The tilt cylinder of a glass lifter hangs between two 15 mm side plates on a pair of short pins, one from each side, about which it rocks as it strokes. Each plate has a Ø40 bore with four M8 threads round it on a 58 mm circle; the cylinder's collar begins 1.5 mm inside the plate and holds a Ø35 bush, 12 mm long, in a blind hole that ends 15 mm from the plate's inner face. The cylinder pushes with up to 115 kN, half on each pin, and goes in between the plates before the pins do; outdoor use, 300 pins a year.

With the cylinder already in place, the pin has to enter from outside and be held there. So it is a stepped plug with a flange.

The journal is Ø34.95 and reaches 14 mm past the plate, which covers all but the last half millimetre of the bush and stops 1 mm short of the hole's end. Behind it a Ø39.95 seat fills the plate's bore and carries the load directly into the plate. The journal is smaller than that bore, so it passes through without scraping.

The force of 57 kN acts 7.5 mm from the plate's face. Bending there is 57,000 × 7.5 / 4,209 = 102 MPa and shear about 60 MPa. I still use 42CrMo4, hardened, because the journal rubs under some 142 MPa of bush pressure.

The Ø76 flange is 10 mm thick with four 9 mm holes. Its M8 bolts keep the pin in and hold it square. About the middle of the plate the force has a moment of 57,000 × 15 = 855 N m, and a seat only 15 mm long would take that with some 665 MPa at the bore's edge, more than the plate bears. The flange takes it instead, with at most 7.7 kN on one bolt, so the bolts must be of class 8.8 and tightened to 25 N m, which clamps with some 16 kN each. It is turned, drilled and blackened.

The part in build123d (millimetres):

```python
"""Trunnion pin: z = 0 is the side plate's outer face, and the journal points to -z."""

import math
from build123d import *

PIN_PLAY = 0.05
CLEAR = {3: 3.4, 4: 4.5, 5: 5.5, 6: 6.6, 8: 9, 10: 11, 12: 13.5, 16: 17.5}
NOSE_T = 15
TRUNNION_D = 35
TRUNNION_L = 14
TRUNNION_SEAT = 40
TRUNNION_FLANGE = 76
TRUNNION_PCD = 58
X, Y, Z = Vector(1, 0, 0), Vector(0, 1, 0), Vector(0, 0, 1)
UP = (Align.CENTER, Align.CENTER, Align.MIN)
CUT = Mode.SUBTRACT


def sin(degrees):
    return math.sin(math.radians(degrees))


def cos(degrees):
    return math.cos(math.radians(degrees))


def tan(degrees):
    return math.tan(math.radians(degrees))


def polar(r, angle, about=(0, 0)):
    return about[0] + r * cos(angle), about[1] + r * sin(angle)


def circle_of(d, count, start=0):
    return [polar(d / 2, start + 360 * k / count) for k in range(count)]


def outline(*corners):
    """A face through corners (x, y); a third number rounds that corner."""
    points, edges, ends = [Vector(c[0], c[1]) for c in corners], [], []
    for k, (corner, p) in enumerate(zip(corners, points)):
        a, b = (points[k - 1] - p).normalized(), (points[(k + 1) % len(points)] - p).normalized()
        r, half = corner[2] if len(corner) > 2 else 0, a.get_angle(b) / 2
        ends.append((p + a * (r / tan(half)), p + (a + b).normalized() * (r / sin(half) - r), p + b * (r / tan(half))) if r else (p, None, p))
    for k, (first, middle, last) in enumerate(ends):
        if middle:
            edges.append(Edge.make_three_point_arc(first, middle, last))
        if (ends[(k + 1) % len(ends)][0] - last).length > 1e-4:
            edges.append(Edge.make_line(last, ends[(k + 1) % len(ends)][0]))
    face = Face(Wire(edges))
    return face if face.normal_at().Z > 0 else -face


def drill(d, points, way, depth):
    """Holes that start at points and run along way."""
    with Locations(*[aim(p, way) for p in points]):
        Cylinder(d / 2, depth, align=UP, mode=CUT)


def lathe(*profile):
    """Revolves corners (r, z) about z."""
    with BuildSketch(Plane.XZ, mode=Mode.PRIVATE) as half:
        add(outline(*profile))
    revolve(half.sketch, Axis.Z)


def aim(point, way, x=None):
    """A place at point with its z along way."""
    way = Vector(way).normalized()
    return Plane(point, x or (X - way * way.X if abs(way.X) < 0.9 else Y), way).location


r, seat, tip = (TRUNNION_D - PIN_PLAY) / 2, (TRUNNION_SEAT - PIN_PLAY) / 2, -NOSE_T - TRUNNION_L
with BuildPart() as body:
    lathe((0, tip), (r - 1, tip), (r, tip + 1), (r, -NOSE_T - 1), (seat - 1, -NOSE_T - 1), (seat, -NOSE_T), (seat, 0), (TRUNNION_FLANGE / 2, 0), (TRUNNION_FLANGE / 2, 9), (TRUNNION_FLANGE / 2 - 1, 10), (0, 10))
    drill(CLEAR[8], [(*p, 0) for p in circle_of(TRUNNION_PCD, 4, 45)], Z, 10)

result = body.part
```
